- Carries a water tube through the wall of a vacuum pump and houses its seal.
- Datum: the pump's axis, measured along the tube, which runs 70 mm to one side of it.
- Wall: mild steel, 800 mm bore, 820 mm outside, with a 25 mm hole in line with the tube.
- Inner parts up to 778 mm across are lifted past it.
- Tube: 12.7 mm outside. It tilts 0.4° in use and slides out for cleaning.
- Seal: FKM O-ring 12.3 × 3.53 mm, squeezed 20 to 28% on the tube.
- A brass follower holds the ring in: 18 mm nose, 5.5 mm long, under a 21 mm collar. An M24 × 1.5 union nut presses on the collar, whose underside is 426 mm from the datum.
- High vacuum inside, 1 bar outside.
- Two per pump, 120 a year.

The seal bore follows from the ring. At 18.2 mm it leaves 2.75 mm beside the tube, which squeezes the 3.53 mm cord by 22%. It is 10 mm deep, so with the follower's nose in place the ring still has 4.5 mm of length. The collar stops on the boss's end, and the nut can't crush the ring. A chamfer leads the ring in.

Behind the seal the bore is 14 mm, 0.65 mm clear of the tube all round, so the tube can tilt without touching.

The boss is turned from S235, which welds to the wall. Thread and seal bore are cut in one chucking, so the follower and nut line up with the seal. The thread's relief groove lies just behind the seal bore, where 3.8 mm of wall remains straight in and 2.0 mm on the slant to the seal bore's corner; over the bore it would leave 1.7 mm.

At 36 mm long, the boss stands proud of the wall on both sides for welding. Its inner end still clears the parts lifted past it by 5 mm.

The model, in build123d:

```python
"""Feedthrough boss. Z points outward along the tube, from the boss's inner end, 390 mm from the datum."""

from build123d import *

BOSS_D = 24.8
BOSS_L = 36
BOSS_BORE = 14
GLAND_THREAD = 24
SEAL_BORE = 18.2
SEAL_DEPTH = 10


def turned(*profile):
    with BuildPart() as part:
        with BuildSketch(Plane.XZ):
            Polygon(*profile, align=None)
        revolve(axis=Axis.Z)
    return part.part


def groove(r, width, low, high):
    return [(r, low), (r + width, low), (r + width, high), (r, high)]


BOSS_THREAD_L, RELIEF_W, RELIEF_H = 14, 3, 1.2
BOSS_OUT = [(GLAND_THREAD / 2 - 1, BOSS_L), (GLAND_THREAD / 2, BOSS_L - 1), (GLAND_THREAD / 2, BOSS_L - BOSS_THREAD_L),
            (BOSS_D / 2, BOSS_L - BOSS_THREAD_L), (BOSS_D / 2, 0)]
BOSS_IN = [(SEAL_BORE / 2 + 0.5, BOSS_L), (SEAL_BORE / 2, BOSS_L - 1.5), (SEAL_BORE / 2, BOSS_L - SEAL_DEPTH), (BOSS_BORE / 2, BOSS_L - SEAL_DEPTH)]

shoulder = BOSS_L - BOSS_THREAD_L
with BuildPart() as boss:
    add(turned(*BOSS_OUT[::-1], *BOSS_IN, (BOSS_BORE / 2, 0)))
    add(turned(*groove(GLAND_THREAD / 2 - RELIEF_H, 3, shoulder, shoulder + RELIEF_W)), mode=Mode.SUBTRACT)

result = boss.part
```
